Inside a greased gear housing, a level shaft links a bevel gear to a spur gear, 4 N m in either direction at up to 5,000 rpm. Taking the front bearing's outer face as datum, the 9 x 24 x 7 bearings lie at 0 to 7 and 70.9 to 77.9 mm, the spur gear (16 mm bore, 5 mm key) at 14.5 to 28.5, the bevel gear (12 mm bore, 4 mm key) at 28.5 to 40.5, and behind it a slotted nut M12 x 1, 7.6 mm wide. The gears are already in the housing when the shaft, with its front bearing and keys on, is fed through them from the front by way of a 24 mm bore. Build 300 a year.

Feeding from the front dictates the form: past the collar each step is smaller than the last, 16, 12 and 10.7 mm, then the rear journal. The 10.7 mm tail is just under the core of M12 x 1, so the nut slides over it to its thread.

A 21 mm collar, 5 mm thick, stops the gears and still passes the 24 mm bore. The 16 mm seat ends 0.5 mm inside the spur gear, so the nut clamps gear on gear and not on the step.

The torque between the gears passes the 12 mm seat with its keyway. Counting only the 9.5 mm circle left, 4 N m gives 24 MPa, easy for 42CrMo4, hardened and tempered.

It is turned, threaded and keywayed, then ground between centres. The journals are 9.005 mm, a light press in the bearings. Chamfers of 0.3 mm help the steps into the gears.

The part in CadQuery (millimetres):

```python
"""Lay shaft."""

import cadquery as cq

EDGE, LEAD = 0.5, 0.3  # chamfers of turned ends and hole mouths, and lead-ins of seats
LAY_BEARING_BORE, LAY_BEARING_WIDTH = 9, 7
END_SHIM_WIDTH, END_PLAY = 0.5, 0.1  # DIN 988, under each cap: the front one sets the mitre mesh, the rear one this play
MITRE_KEY = (4, 10, 2.5)  # width, length, depth in the shaft
SPUR_KEY = (5, 12, 3)
NUT_D, NUT_LENGTH = 12, 7.6
INPUT_Y = 81
MITRE_BORE, MITRE_LENGTH = 12, 12
MITRE_MOUNTING = 26  # from the back face to the mate's axis
SPUR_HUB_BORE, SPUR_HUB_WIDTH = 16, 14
MITRE_BACK_Y = INPUT_Y - MITRE_MOUNTING
SPUR_Y = MITRE_BACK_Y - SPUR_HUB_WIDTH  # the front of both spur gears' teeth
FRONT_Y = 7
DRAW = 0.5  # a seat ends so far inside what is clamped on it
CAP_THREAD_LENGTH = 7
FRONT_SPIGOT_L, REAR_SPIGOT_L = 12, 3
REAR_CAP_Y = 115
LAY_Y = FRONT_Y + CAP_THREAD_LENGTH + FRONT_SPIGOT_L + END_SHIM_WIDTH
LAY_END_Y = REAR_CAP_Y - CAP_THREAD_LENGTH - REAR_SPIGOT_L - END_SHIM_WIDTH - END_PLAY
SPUR_SEAT_L, LAY_NUT_Y = SPUR_HUB_WIDTH - DRAW, MITRE_BACK_Y + MITRE_LENGTH
RUN_OUT = 1.5  # thread on each side of the lock nut
NUT_THREAD_LENGTH, LAY_THREAD_AT = NUT_LENGTH + 2 * RUN_OUT, LAY_NUT_Y - RUN_OUT - LAY_Y
LAY_NECK_D, LAY_COLLAR_D, LAY_COLLAR_L, LAY_TAIL_D = 13, 21, 5, 10.7
LAY_JOURNAL = (LAY_BEARING_BORE + 0.005, LAY_BEARING_WIDTH)  # k5
LAY_STEPS = [LAY_JOURNAL, (LAY_NECK_D, SPUR_Y - LAY_COLLAR_L - LAY_Y - LAY_BEARING_WIDTH),
             (LAY_COLLAR_D, LAY_COLLAR_L), (SPUR_HUB_BORE, SPUR_SEAT_L),
             (MITRE_BORE, DRAW + MITRE_LENGTH + NUT_LENGTH + RUN_OUT),
             (LAY_TAIL_D, LAY_END_Y - LAY_BEARING_WIDTH - LAY_NUT_Y - NUT_LENGTH - RUN_OUT), LAY_JOURNAL]
LAY_LEADS = [(SPUR_HUB_BORE, SPUR_Y + SPUR_SEAT_L - LAY_Y), (NUT_D, LAY_THREAD_AT + NUT_THREAD_LENGTH)]
LAY_KEYS = [(SPUR_KEY, SPUR_HUB_BORE, SPUR_Y + SPUR_SEAT_L / 2 - LAY_Y),
            (MITRE_KEY, MITRE_BORE, MITRE_BACK_Y + MITRE_KEY[1] / 2 - LAY_Y)]


def total(steps):
    return sum(length for _, length in steps)


def stepped(steps, start=0):
    """Cylinders (diameter, length), one after the other along z."""
    body = cq.Workplane("XY")
    for d, length in steps:
        body = body.union(cq.Workplane("XY", origin=(0, 0, start)).circle(d / 2).extrude(length))
        start += length
    return body


def rims(piece, *places):
    """The circular edges at these (diameter, z)."""
    return piece.edges("%CIRCLE").filter(
        lambda e: any(abs(2 * e.radius() - d) < 1e-3 and abs(e.Center().z - z) < 1e-3 for d, z in places))


shaft = stepped(LAY_STEPS)
shaft = rims(shaft, (LAY_JOURNAL[0], 0), (LAY_JOURNAL[0], total(LAY_STEPS))).chamfer(EDGE)
shaft = rims(shaft, *LAY_LEADS).chamfer(LEAD)
for (width, length, in_shaft), d, z in LAY_KEYS:
    # The floor of a keyway on the +x side of a shaft.
    key_seat = cq.Plane(origin=(d / 2 - in_shaft, 0, z), xDir=(0, 0, 1), normal=(1, 0, 0))
    shaft = shaft.cut(cq.Workplane(key_seat).slot2D(length, width).extrude(width))

result = shaft
```
